Design the rear housing of a brake motor, 20,000 a year. The datum is its joint with the stator housing; depths run rearward, x points right as seen from behind, and y up. The outline runs on from the stator housing, a ribbed 130 mm square whose corners stay clear for the M8 screws of the motor's flange, on a 145 mm circle at 45 degrees.

In front it centres in a 122 mm bore, 8.5 mm deep, with a 4 mm dowel at (34, 56). Four M5 screws pass at (56, 34) and its quarter turns, driven from behind. Inside, a brake 105 mm across with a 56 mm bore rests its back at 29 mm, on three M4 screws on a 95 mm circle, the first on +x; it brakes with 18 Nm. A 6204 bearing lies from 25 to 39 mm, carries 298 N and floats on a 2.2 mm wave washer.

Behind, at 42 mm, an encoder cover with a 68 mm socket takes four M4 screws on an 80 mm circle, at 45 degrees to x and y. The encoder's spring is held at 48 mm by two M3 screws 58 mm apart along x. On top, brake leads with an 8 x 5.6 mm plug must come out and go back in under a 44 x 39 mm lid, centred at 20.5 mm on four M3 screws, 34 mm apart across and 29 mm along. The joints must keep water out.

So many seats at different depths, with ribs, ears and bosses between them, call for a die casting in A380. I then turn it from both ends, so that spigot, bearing seat and rear neck run true.

The bearing's hub does a second job: its outside is milled to 55.9 mm and reaches 6 mm into the brake's bore, which centres the brake. The cup's back wall is about 3.5 mm thick, with local bosses for the brake and cover screws. The brake's holes end about 3 mm short of the outside, so their depth has to be watched.

Four ears, 14 mm long, take the M5 heads, and a flute behind each clears the driver. On top, a flat pad has two slots, 16 mm wide, formed by a slide in the die: one for leads coming from the front, one for those going back to the coil. Grooves 1.5 mm deep hold 2 mm O-rings on spigot and neck.

The model, in build123d:

```python
"""Rear housing. z = 0 is the joint with the stator housing; z runs rearward and y points up.

HOUSING_END, LID_AT, REAR_BEARING_AT and BRAKE_AT count from the motor's flange face, 93 mm in front of the joint.
"""

import functools
import math
from build123d import *

FRAME = 130
CORNER_D = 165
STOCK = 0.5
RIB_IN, RIB_OUT, RECESS_R, SWELL_R = 30, 43, 64.3, 67.5  # the recess clears an M8 washer, ISO 7089
PAD_HALF, GROOVE_R, HOUSING_END = 25, 66, 93
RIB_HOLE = 6
CLOCK_D = 4
CLOCK_SUNK = 6
CUP_BORE_R = 57
REGISTER_D, SPIGOT_L, SPIGOT_PLAY = 122, 8, 0.06
TIE_X = 56
TIE_Y = 34
REAR_L, REAR_PLATE, EAR_L, CUP_R, FLUTE_R = 42, 9, 14, 63, 5.5
REAR_WALL, REAR_HUB_AT = 38, 23
LAND_R, NECK_D, NECK_END, NECK_BORE_R, NECK_FLOOR = 46, 68, 48, 28.5, 44.5
PAD_Y = 64.5
CORD_GROOVE_W = 2.7
CORD_GROOVE_DEEP = 1.5
LEAD_IN_L = 2.2
REAR_LEAD_IN_L = 1.4
COVER_SCREW_R = 40
COVER_THREAD = 9.1
LID_AT = 113.5
LID_SCREW_X, LID_SCREW_Z, LID_THREAD = 17, 14.5, 5.8
SLOT_W, SLOT_L, SLOT_FROM_MIDDLE = 16, 7.5, 11.5  # slots under the top cover, which the brake's plug and socket pass
REAR_BEARING = (20, 47, 14, 28.6)
REAR_BEARING_AT = 118
WAVE_H = 2.2
BRAKE_AT, BRAKE_L, BRAKE_R, BRAKE_BORE, BRAKE_CIRCLE_R = 101, 21, 52.5, 56, 47.5
BRAKE_THREAD = 7.6
LEAF_OUTER_R = 29
LEAF_THREAD = 6.5
PITCH = {2: 0.4, 2.5: 0.45, 3: 0.5, 4: 0.7, 5: 0.8, 6: 1}
BRAKE_SEAT = BRAKE_AT + BRAKE_L - HOUSING_END


def polar(radius, angle):
    return radius * math.cos(math.radians(angle)), radius * math.sin(math.radians(angle))


def circle_of(radius, count, first=0):
    return [polar(radius, first + k * 360 / count) for k in range(count)]


def corners(x, y):
    return [(x, y), (-x, y), (-x, -y), (x, -y)]


def taper(length, angle):
    return length * math.tan(math.radians(angle))


TIE_HOLES = [(TIE_X, TIE_Y), (-TIE_Y, TIE_X), (-TIE_X, -TIE_Y), (TIE_Y, -TIE_X)]
SPARE_HOLES = [(y, x) for x, y in TIE_HOLES]
CLOCK_HOLE = SPARE_HOLES[0]
LID_SCREWS = corners(LID_SCREW_X, LID_SCREW_Z)
COVER_SCREWS = circle_of(COVER_SCREW_R, 4, 45)
BRAKE_SCREWS = circle_of(BRAKE_CIRCLE_R, 3)
LEAF_OUTER = circle_of(LEAF_OUTER_R, 2)
ON_BASE = (Align.CENTER, Align.CENTER, Align.MIN)


def on_top(height, depth):
    """A plane that faces up, over the axis; its y points forward."""
    return Plane((0, height, depth), x_dir=(1, 0, 0), z_dir=(0, 1, 0))


def outline(points, plane=Plane.XY):
    """A sketch through (x, y) or (x, y, corner radius)."""
    with BuildSketch() as sketch:
        with BuildLine():
            Polyline(*[p[:2] for p in points], close=True)
        make_face()
        for x, y, radius in (p for p in points if len(p) == 3):
            fillet(sketch.vertices().sort_by_distance((x, y, 0))[0], radius)
    return plane * sketch.sketch


def half_section(points):
    """A sketch through (radius, z), to be revolved."""
    return outline(points, Plane.XZ)


def tube(outer, inner, length):
    with BuildPart() as part:
        with BuildSketch():
            Circle(outer)
            Circle(inner, mode=Mode.SUBTRACT)
        extrude(amount=length)
    return part.part


def drill_depth(size, thread):
    return round(thread + 1.5 * PITCH[size] + 0.1, 1)


def tapped(size, thread):
    """A blind tapped hole that goes down from z = 0."""
    core, deep = (size - PITCH[size]) / 2, drill_depth(size, thread)
    with BuildPart() as hole:
        revolve(half_section([(0, 0), (size / 2, 0), (size / 2, -thread), (core, -thread), (core, -deep), (0, -deep - taper(core, 20))]), Axis.Z)
    return hole.part


def reamed(size, dowel):
    """A blind seat for so much of a dowel, which goes down from z = 0."""
    ream, drill = dowel + 0.5, dowel + 1
    with BuildPart() as hole:
        revolve(half_section([(0, 0), (size / 2, 0), (size / 2, -ream), (size / 2 - 0.1, -ream), (size / 2 - 0.1, -drill), (0, -drill)]), Axis.Z)
    return hole.part


def frame_section(grooves=True):
    """The ribbed outline that flange, stator housing and rear housing share."""
    half = FRAME / 2
    with BuildSketch() as section:
        Circle(RECESS_R)
        Rectangle(FRAME, FRAME, mode=Mode.INTERSECT)
        Rectangle(FRAME, 2 * RIB_OUT)
        Rectangle(2 * RIB_OUT, FRAME)
        if grooves:
            with BuildSketch(mode=Mode.SUBTRACT):
                Rectangle(FRAME, 2 * RIB_IN)
                Rectangle(2 * RIB_IN, half, align=(Align.CENTER, Align.MAX))  # the underside is like the sides
                Circle(SWELL_R, mode=Mode.SUBTRACT)
            with BuildSketch(mode=Mode.SUBTRACT):
                with Locations(*[(side * (PAD_HALF + RIB_IN) / 2, half) for side in (1, -1)]):
                    Rectangle(RIB_IN - PAD_HALF, half)
                Circle(GROOVE_R, mode=Mode.SUBTRACT)
        for lines, radius in (((RIB_OUT,), 3), ((RIB_IN, PAD_HALF), 1.3)):
            if found := [v for v in section.vertices() if any(abs(min(abs(v.X), abs(v.Y)) - line) < 0.01 for line in lines)]:
                fillet(found, radius)
    return section.sketch


SPIGOT_R = (REGISTER_D - SPIGOT_PLAY) / 2


def o_ring_groove(diameter, depth):
    return Pos(0, 0, depth) * tube(diameter / 2, diameter / 2 - CORD_GROOVE_DEEP, CORD_GROOVE_W)


NECK_R, REAR_SEAT_R = (NECK_D - SPIGOT_PLAY) / 2, REAR_BEARING[1] / 2
WAVE_SEAT = REAR_BEARING_AT + REAR_BEARING[2] + WAVE_H - HOUSING_END
SHAFT_WAY_R, BRAKE_PILOT_R = 10.5, BRAKE_BORE / 2 - 0.05
SPIGOT = [(SPIGOT_R - 0.5, -SPIGOT_L), (SPIGOT_R, -SPIGOT_L + 0.5), (SPIGOT_R, 0), (CORNER_D / 2 - 3, 0)]
NECK = [(NECK_R - 0.3, NECK_END), (NECK_R, NECK_END - 0.3), (NECK_R, REAR_L), (LAND_R + 1, REAR_L)]
REAR_SEAT = [(REAR_SEAT_R + 0.4, REAR_HUB_AT), (REAR_SEAT_R, REAR_HUB_AT + 0.8), (REAR_SEAT_R, WAVE_SEAT), (SHAFT_WAY_R, WAVE_SEAT), (SHAFT_WAY_R, NECK_FLOOR + 0.5)]
SPIGOT_GROOVE_AT, NECK_GROOVE_AT = -REAR_LEAD_IN_L - CORD_GROOVE_W, REAR_L + LEAD_IN_L
EAR_CORES = circle_of(RECESS_R, len(TIE_HOLES), 37.2)
LEAD_SLOTS = [LID_AT - HOUSING_END + side * SLOT_FROM_MIDDLE for side in (-1, 1)]


@functools.cache
def lead_slots():
    """Under the top cover: two slots for the brake leads, and cores that thin the pad."""
    with BuildPart() as slots:
        with BuildSketch(*[on_top(PAD_Y + 2, depth) for depth in LEAD_SLOTS]):
            RectangleRounded(SLOT_W, SLOT_L + 0.4, 2)
        extrude(amount=CUP_BORE_R - 4 - PAD_Y, taper=3)
        with BuildSketch(on_top(PAD_Y + 2, LID_AT - HOUSING_END)):
            with Locations((LID_SCREW_X - 1.5, 0), (1.5 - LID_SCREW_X, 0)):
                RectangleRounded(7.6, 2 * LID_SCREW_Z - 7, 2)
        extrude(amount=-7, taper=5)
        with BuildSketch(on_top(PAD_Y + 2, LID_AT - HOUSING_END)):
            with Locations(*LID_SCREWS):
                Circle(1.3)
        extrude(amount=-7.5, taper=3.5)
    return slots.part


@functools.cache
def rear_casting():
    back, lip = REAR_L - STOCK, -SPIGOT_L - STOCK
    with BuildPart() as casting:
        with BuildSketch(Plane.XY.offset(-STOCK)):  # the ribs run on from the housing
            add(frame_section())
        extrude(amount=REAR_PLATE + STOCK, taper=1.5)
        with BuildSketch(Plane.XY.offset(-STOCK)):  # screw ears
            with PolarLocations(0, len(TIE_HOLES)):
                with Locations((TIE_X - 1.4, TIE_Y + 1.6)):
                    RectangleRounded(20, 13.4, 3)
        extrude(amount=EAR_L + STOCK, taper=1.5)
        revolve(half_section([(0, lip), (SPIGOT_R + 0.3, lip), (SPIGOT_R + 0.6, -STOCK), (CUP_R + 0.3, -STOCK), (CUP_R - 1, back, 2.5), (LAND_R + 0.5, back), (LAND_R, REAR_L + STOCK),
                              (NECK_R + 0.7, REAR_L + STOCK), (NECK_R + 0.4, NECK_END + STOCK), (0, NECK_END + STOCK)]), Axis.Z)
        with BuildSketch(Plane.XY.offset(-STOCK)):  # pad for the top cover
            with Locations((0, PAD_Y + 1.1)):
                RectangleRounded(2 * PAD_HALF - 1, 20, 2, align=(Align.CENTER, Align.MAX))
        extrude(amount=back - STOCK, taper=1)
        with Locations(*[(x, y, -STOCK) for x, y in TIE_HOLES]):  # cored screw holes
            Cone(2.55, 1.9, EAR_L + STOCK, align=ON_BASE, mode=Mode.SUBTRACT)
        with Locations(*[(x, y, -STOCK) for x, y in SPARE_HOLES if (x, y) != CLOCK_HOLE]):
            Cone(RIB_HOLE / 2, RIB_HOLE / 2 - 0.5, REAR_PLATE - 2.5, align=ON_BASE, mode=Mode.SUBTRACT)
        with Locations(*[(x, y, -STOCK) for x, y in EAR_CORES]):
            Cone(1.8, 1.3, REAR_PLATE - 1, align=ON_BASE, mode=Mode.SUBTRACT)
        with Locations((*CLOCK_HOLE, -STOCK)):
            Cone(CLOCK_D / 2 - 0.3, CLOCK_D / 2 - 0.7, CLOCK_SUNK + 1, align=ON_BASE, mode=Mode.SUBTRACT)
        with Locations(*[(x, y, EAR_L) for x, y in TIE_HOLES]):  # flutes for the driver
            Cone(FLUTE_R - 0.6, FLUTE_R + 0.4, REAR_L - EAR_L, align=ON_BASE, mode=Mode.SUBTRACT)
        revolve(half_section([(0, lip), (CUP_BORE_R + 2.2, lip), (CUP_BORE_R + 0.3, lip + 3.5), (CUP_BORE_R - 0.8, REAR_WALL, 2), (BRAKE_PILOT_R + 1, REAR_WALL, 2), (BRAKE_PILOT_R + 0.3, REAR_HUB_AT), (REAR_SEAT_R - 0.3, REAR_HUB_AT),
                              (REAR_SEAT_R - 0.8, WAVE_SEAT - STOCK), (SHAFT_WAY_R - 0.3, WAVE_SEAT - STOCK), (SHAFT_WAY_R - 0.6, NECK_FLOOR), (0, NECK_FLOOR)]), Axis.Z, mode=Mode.SUBTRACT)
        with BuildSketch(Plane.XY.offset(REAR_WALL + 1)):  # bosses for brake and cover screws, tied to wall and hub
            with PolarLocations(BRAKE_CIRCLE_R + 4, len(BRAKE_SCREWS)):
                SlotCenterToCenter(8, 9)
            with PolarLocations(COVER_SCREW_R - 5, len(COVER_SCREWS), 45):
                SlotCenterToCenter(10, 8.6)
        extrude(amount=BRAKE_SEAT - STOCK - REAR_WALL - 1, taper=2.5)
        recess = NECK_END + STOCK - NECK_FLOOR
        with Locations((0, 0, NECK_FLOOR)):  # room for the encoder's leaf spring, with two bosses
            Cone(NECK_BORE_R - taper(recess, 5), NECK_BORE_R, recess, align=ON_BASE, mode=Mode.SUBTRACT)
            with Locations(*LEAF_OUTER):
                Cone(3.5 + taper(recess, 5), 3.5, recess, align=ON_BASE)
        add(lead_slots(), mode=Mode.SUBTRACT)
    return casting.part


with BuildPart() as rear:
    add(rear_casting())
    revolve(half_section([(0, -SPIGOT_L - 1), (0, -SPIGOT_L), *SPIGOT, (SPIGOT[-1][0], -SPIGOT_L - 1)]), Axis.Z, mode=Mode.SUBTRACT)
    revolve(half_section([(0, REAR_HUB_AT), *REAR_SEAT, (0, NECK_FLOOR + 0.5)]), Axis.Z, mode=Mode.SUBTRACT)
    revolve(half_section([(0, NECK_END + 1), (0, NECK_END), *NECK, (NECK[-1][0], NECK_END + 1)]), Axis.Z, mode=Mode.SUBTRACT)
    add([o_ring_groove(REGISTER_D, SPIGOT_GROOVE_AT), o_ring_groove(NECK_D, NECK_GROOVE_AT)], mode=Mode.SUBTRACT)
    with BuildSketch(Plane.XY.offset(BRAKE_SEAT)):  # seat and pilot of the brake
        Circle(BRAKE_R + 1.5)
        Circle(BRAKE_PILOT_R, mode=Mode.SUBTRACT)
    extrude(amount=REAR_HUB_AT - BRAKE_SEAT, mode=Mode.SUBTRACT)
    with Locations(*[Location((x, y, BRAKE_SEAT), (180, 0, 0)) for x, y in BRAKE_SCREWS]):
        add(tapped(4, BRAKE_THREAD), mode=Mode.SUBTRACT)
    with Locations(*[(x, y, REAR_L) for x, y in COVER_SCREWS]):
        add(tapped(4, COVER_THREAD), mode=Mode.SUBTRACT)
    with Locations(*[(x, y, NECK_END) for x, y in LEAF_OUTER]):
        add(tapped(3, LEAF_THREAD), mode=Mode.SUBTRACT)
    with Locations(*TIE_HOLES):
        Cylinder(2.75, EAR_L, align=ON_BASE, mode=Mode.SUBTRACT)
    with Locations(Location((*CLOCK_HOLE, 0), (180, 0, 0))):
        add(reamed(CLOCK_D, CLOCK_SUNK), mode=Mode.SUBTRACT)
    with Locations(on_top(PAD_Y, LID_AT - HOUSING_END)):
        Box(2 * PAD_HALF + 2, REAR_L + 2, 2, align=ON_BASE, mode=Mode.SUBTRACT)
        with Locations(*LID_SCREWS):
            add(tapped(3, LID_THREAD), mode=Mode.SUBTRACT)

result = rear.part
```
